Between a top and a bottom case section, this one carries a wing servo's motor and gears, in a pocket 11 mm thick; 5,000 are needed a year. From the middle of its lower seam (x along, z up), the motor's 10 mm can ends at x -6.8, z 5.8, with a 3 mm nose; a 2 x 1.2 mm bush tops out at x -10.55, z 7.3, under a 6.21 mm wheel; gear pins of 0.8, 1.2 and 1.5 mm rise at x -6.575, -2.175 and 2.775 from z 10.9, 7.7 and 3.0; and a 4 mm output bush, loaded with 305 N, sits at x 8.475, z 1.3 to 3.0, over a 6 mm square sensor. The output's 8.52 mm wheel, notched underneath, must stop at 70 degrees each way. The upper seam is at z 9.1, the neighbours' rooms are 7.6 (top) and 7.8 mm wide, M1.4 screws pass at ±13.6, ±3.6, and a circuit board hangs at x 3.7, z -9.3.

The seats of the motor, pins and output bush must line up, so they share one piece, milled from 6061-T6, with the gear deck cut from above and the motor's bore from below.

The body is 10 mm thick, as thick as the motor. The 10.1 mm bore would break out in feather edges, so a 3.2 mm slot opens both faces. Above the motor, 1.5 mm of deck remains under the first wheel, and a 3.02 mm bore centres the nose.

Pin seats are 0.01 mm under size for a press fit. The first pin starts higher than the seam, so it stands in a spigot. That spigot is 7.56 mm wide and also locates the top section, with 0.02 mm a side. Lips under the lower seam do the same for the bottom one.

The output's well is 8.9 mm wide, which clears the wheel by 0.19 mm and leaves walls of 0.55. A stop 2 mm wide and 2.4 high stands on its floor, with 0.8 mm fillets where it joins the well's wall. A tapped 2.8 mm post carries the board.

The part in CadQuery (millimetres):

```python
"""Middle case."""

import math
import cadquery as cq

LENGTH, WIDTH, EDGE_R = 30, 10, 1
BOTTOM_H = 12.4
MIDDLE_H = 9.1
FOOT_LUG_L = 6
BASE_Z = FOOT_LUG_L
LOW_SEAM_Z = BASE_Z + BOTTOM_H
LEAD_IN, THIN_LEAD_IN, SMALL_LEAD_IN = 0.3, 0.2, 0.1  # the lesser ones where a wall is thin
REGISTER_PLAY = 0.02  # a side, off spigot and lips
SCREW_PITCH_X, SCREW_PITCH_Y = 27.2, 7.2
SCREW_D = 1.4
SCREW_PITCH = 0.3
SCREW_HOLE = 1.6
MOTOR_X = -6.8
MOTOR_Z = 24.2
WINDOW_W, MOTOR_BORE = 3.2, 10.1
NOSE_D = 3
STAGES = {  # module, pinion, wheel, z
    1: (0.15, 10, 40, 25.9),
    2: (0.15, 10, 43, 31.7),
    3: (0.2, 10, 34, 29.6),
    4: (0.3, 10, 23, 26.4),
    5: (0.3, 11, 27, 21.7),
}
SHIFT = 0.3
CENTRES = {n: module * (pinion + wheel) / 2 for n, (module, pinion, wheel, _) in STAGES.items()}
AXIS_X = {1: MOTOR_X - CENTRES[1]}  # gear 1 stands outboard of the motor
for n in range(2, 6):
    AXIS_X[n] = AXIS_X[n - 1] + CENTRES[n]
OUTPUT_X = AXIS_X[5]
PRESS = 0.01
TIP_ROOM = 0.2
SPIGOT_Z = 29.3
WELL_FLOOR_Z = {1: 25.7, 3: 26.1, 5: 21.4}  # under the first wheel, the fourth stage and the fifth
NOSE_BORE_D, NOSE_BORE_Z = NOSE_D + REGISTER_PLAY, 27.1
GEAR_ROOM_W = 7.6
SPIGOT_X0, SPIGOT_X1, SPIGOT_R = -9.2, -4.6, 0.8
PINION_WELL_D, OUTPUT_WELL_W, OUTPUT_WELL_RUN = 4.8, 8.9, 0.5
ROOM_W = 7.8
LIP_X, LIP_L, LIP_H = 4.5, 11, 0.8
BUSH_D = 2
BUSH_L = 1.2
BUSH_Z = WELL_FLOOR_Z[1] - BUSH_L
PINS = {  # d, floor, seat
    2: (0.8, SPIGOT_Z, 1.8),
    3: (1.2, WELL_FLOOR_Z[3], 1.6),
    4: (1.5, WELL_FLOOR_Z[5], 2.7),
}
FOOT_D = 4
FOOT_L = 2
FOOT_Z = STAGES[5][3] - FOOT_L
STOP_W = 2
STOP_H = 2.4
STOP_REACH = 2.4
STOP_R = 0.4
STOP_ROOT_R = 0.8
POT_W = 6
POT_R = 1.4
POT_PLAY = 0.1
DECK_Z = FOOT_Z
BOARD_T = 0.8
BOARD_Z = 8.3
POST_X = 3.7
POST_D = 2.8
POST_Z = BOARD_Z + BOARD_T
POST_THREAD_DEPTH = 3.8
POST_DRILL_DEPTH = 4.7


def z(height):
    return height - LOW_SEAM_Z


def disc(x, d, z0, z1):
    return cq.Workplane(origin=(x, 0, z0)).circle(d / 2).extrude(z1 - z0)


def oblong(x, length, width, z0, z1, radius=0, taper=0):
    plan = cq.Sketch().rect(length, width)
    if radius:
        plan = plan.vertices().fillet(radius).reset()
    return cq.Workplane(origin=(x, 0, z0)).placeSketch(plan).extrude(z1 - z0, taper=taper)


def seat(x, d, mouth, floor, lead_in):
    """A flat-bottomed bore with a chamfered mouth, to cut."""
    r, way = d / 2, math.copysign(1, floor - mouth)
    return (
        cq.Workplane("XZ", origin=(x, 0, 0))
        .polyline([(0, mouth), (r + lead_in, mouth), (r, mouth + way * lead_in), (r, floor), (0, floor)])
        .close()
        .revolve(360, (0, 0, 0), (0, 1, 0))
    )


def wheel_d(n):
    module, _, wheel, _ = STAGES[n]
    return module * (wheel + 2 - 2 * SHIFT)


def output_well(z0, z1):
    return (
        cq.Workplane(origin=(OUTPUT_X + OUTPUT_WELL_RUN / 2, 0, z0))
        .slot2D(OUTPUT_WELL_RUN + OUTPUT_WELL_W, OUTPUT_WELL_W)
        .extrude(z1 - z0)
    )


def stop_well(z0, z1):
    """The foot of the output's well, round the stop that stands on its floor."""
    stop = oblong(OUTPUT_X + STOP_REACH + WIDTH / 2, WIDTH, STOP_W, z0, z1, STOP_R)
    return output_well(z0, z1).cut(stop).edges("|Z").edges(">X").fillet(STOP_ROOT_R)


WELLS = {
    "wheel 1": (AXIS_X[1], wheel_d(1) + 1.5 * TIP_ROOM, WELL_FLOOR_Z[1]),
    "pinion 4": (AXIS_X[3], PINION_WELL_D, WELL_FLOOR_Z[3]),
    "wheel 4": (AXIS_X[4], GEAR_ROOM_W, WELL_FLOOR_Z[3]),
    "pinion 5": (AXIS_X[4], PINION_WELL_D, WELL_FLOOR_Z[5]),
}

# clocks the top case, and carries pin 2
spigot = oblong(
    (SPIGOT_X0 + SPIGOT_X1) / 2,
    SPIGOT_X1 - SPIGOT_X0,
    GEAR_ROOM_W - 2 * REGISTER_PLAY,
    MIDDLE_H,
    z(SPIGOT_Z),
    SPIGOT_R,
).edges(">Z").chamfer(LEAD_IN)
# clock the bottom case
lips = oblong(LIP_X, LIP_L, ROOM_W - 2 * REGISTER_PLAY, -LIP_H, 0).edges("<Z").chamfer(LEAD_IN)

part = (
    oblong(0, LENGTH, WIDTH, 0, MIDDLE_H, EDGE_R)
    .union(spigot)
    .union(lips)
    .union(disc(POST_X, POST_D, z(POST_Z), -LIP_H))  # carries the board
    .cut(seat(POST_X, SCREW_D, z(POST_Z), z(POST_Z) + POST_THREAD_DEPTH, SMALL_LEAD_IN))
    .cut(disc(POST_X, SCREW_D - SCREW_PITCH, z(POST_Z), z(POST_Z) + POST_DRILL_DEPTH))
)

for x, d, floor in WELLS.values():
    part = part.cut(disc(x, d, z(floor), z(SPIGOT_Z)))
part = (
    part.cut(output_well(z(WELL_FLOOR_Z[5] + STOP_H), MIDDLE_H))
    .cut(stop_well(z(WELL_FLOOR_Z[5]), z(WELL_FLOOR_Z[5] + STOP_H)))
    .cut(seat(OUTPUT_X, FOOT_D, z(WELL_FLOOR_Z[5]), z(DECK_Z), SMALL_LEAD_IN))
    .cut(seat(AXIS_X[1], BUSH_D - PRESS, z(WELL_FLOOR_Z[1]), z(BUSH_Z), THIN_LEAD_IN))
)
for n, (d, floor, depth) in PINS.items():
    part = part.cut(seat(AXIS_X[n], d - PRESS, z(floor), z(floor - depth), SMALL_LEAD_IN))

pot_w, pot_r = POT_W + POT_PLAY, POT_R + POT_PLAY / 2
mouth_w = pot_w + 2 * THIN_LEAD_IN
part = (
    part.cut(disc(MOTOR_X, MOTOR_BORE, 0, z(MOTOR_Z)))  # too thin at the windows for a chamfer: the can's round edge leads in
    .cut(oblong(MOTOR_X, WINDOW_W, WIDTH, 0, z(MOTOR_Z)))
    .cut(seat(MOTOR_X, NOSE_BORE_D, z(MOTOR_Z), z(NOSE_BORE_Z), LEAD_IN))  # opens into the first wheel's well
    .cut(oblong(OUTPUT_X, pot_w, pot_w, -LIP_H, z(DECK_Z), pot_r))
    .cut(oblong(OUTPUT_X, mouth_w, mouth_w, -LIP_H, -LIP_H + THIN_LEAD_IN, pot_r + THIN_LEAD_IN, taper=45))
)

screw_holes = (
    cq.Workplane()
    .rarray(SCREW_PITCH_X, SCREW_PITCH_Y, 2, 2)
    .circle(SCREW_HOLE / 2)
    .extrude(MIDDLE_H)
)
result = part.cut(screw_holes)
```
